- 200 a year, four on each drone.
- Joins a landing leg to the underside of the drone's lower centre plate, which is level and 2 mm thick.
- The leg is a tube, 20 mm outside with a 1 mm wall. It leans outwards by 20°. Datum: the point where its axis meets the plate's underside.
- Standing load with a full parcel: 70 N a leg. The foot is 222 mm further out than the datum, so the joint sees up to 15.5 N m if nothing lower down ties the legs together.
- In flight the legs also carry battery and parcel, about 115 N of pull each at full thrust.
- Around the datum, a radius of 29 mm is free of other screw heads.
- Rough landings, wet grass, salt air.

The leg leans but the plate is level, so the angle has to be made somewhere. I put it into this piece: a round body turned from 6061-T6, with its head then faced at 20°. The plate stays flat and the tube is cut square.

The head is 34 mm across. Three M4 threads enter square to the plate, one 12 mm outboard and two 4 mm inboard, 19 mm apart. Under 15.5 N m the socket tips about its outboard edge, 22 mm from the inboard pair, so each of those screws takes 15,500 / 22 / 2 = 0.35 kN.

Below the head the body narrows to 25 mm through a cone. The bore is 20.15 mm, which leaves room for glue, and holds 32 mm of leg against a solid floor. That floor takes the push of a landing. An M3 bolt across the socket, 40 mm down the axis, backs up the glue against the pull in flight. The piece is anodised against salt.

The part in CadQuery (millimetres):

```python
"""Leg socket. Origin where the leg's axis meets the lower plate's underside; +Z runs up the leg, 20 degrees off plumb, and +Y points outboard."""

import math
import cadquery as cq

PITCH = {3: 0.5, 4: 0.7, 5: 0.8}
CLEAR = {3: 3.4, 4: 4.5, 5: 5.5}
GLUE_GAP = 0.15
LEAD_IN = 0.5
LEG_D = 20
LEG_LEAN = 20
FITTING_D = 25
LEG_HEAD_D, LEG_HEAD, LEG_SOCKET_L, LEG_BOLT = 34, 18, 50, 40
LEG_HOLES = [(0, 12), (9.5, -4), (-9.5, -4)]


def tapped(size, depth):
    """A blind tapped hole, with the tap drill three pitches deeper."""
    drill = size - PITCH[size]
    bottom = depth + 3 * PITCH[size]
    return (
        cq.Workplane("XZ")
        .polyline([(0, 0), (size / 2, 0), (size / 2, -depth), (drill / 2, -depth),
                   (drill / 2, -bottom), (0, -bottom - 0.3 * drill)])
        .close()
        .revolve(360, (0, 0), (0, 1))
        .val()
    )


lean = math.radians(LEG_LEAN)
LEVEL = cq.Plane((0, 0, 0), (1, 0, 0), (0, math.sin(lean), math.cos(lean)))  # the horizontal, seen from a leg

head, r, bore, c = LEG_HEAD_D / 2, FITTING_D / 2, (LEG_D + GLUE_GAP) / 2, LEAD_IN
socket = (
    cq.Workplane("XZ")
    .polyline([(0, 8), (head, 8), (head, -LEG_HEAD), (r, -LEG_HEAD - (head - r)), (r, -LEG_SOCKET_L + c), (r - c, -LEG_SOCKET_L),
               (bore + c, -LEG_SOCKET_L), (bore, -LEG_SOCKET_L + c), (bore, -LEG_HEAD), (0, -LEG_HEAD)])
    .close()
    .revolve(360, (0, 0), (0, 1))
)
socket = socket.cut(cq.Workplane(LEVEL).rect(2 * LEG_HEAD_D, 2 * LEG_HEAD_D).extrude(LEG_HEAD_D))

screw_hole = tapped(4, 9)
socket = socket.cut(
    cq.Workplane(LEVEL).pushPoints(LEG_HOLES).eachpoint(lambda loc: screw_hole.moved(loc), True)
)
socket = socket.cut(
    cq.Workplane("YZ", origin=(0, 0, -LEG_BOLT)).circle(CLEAR[3] / 2).extrude(head, both=True)
)

result = socket
```
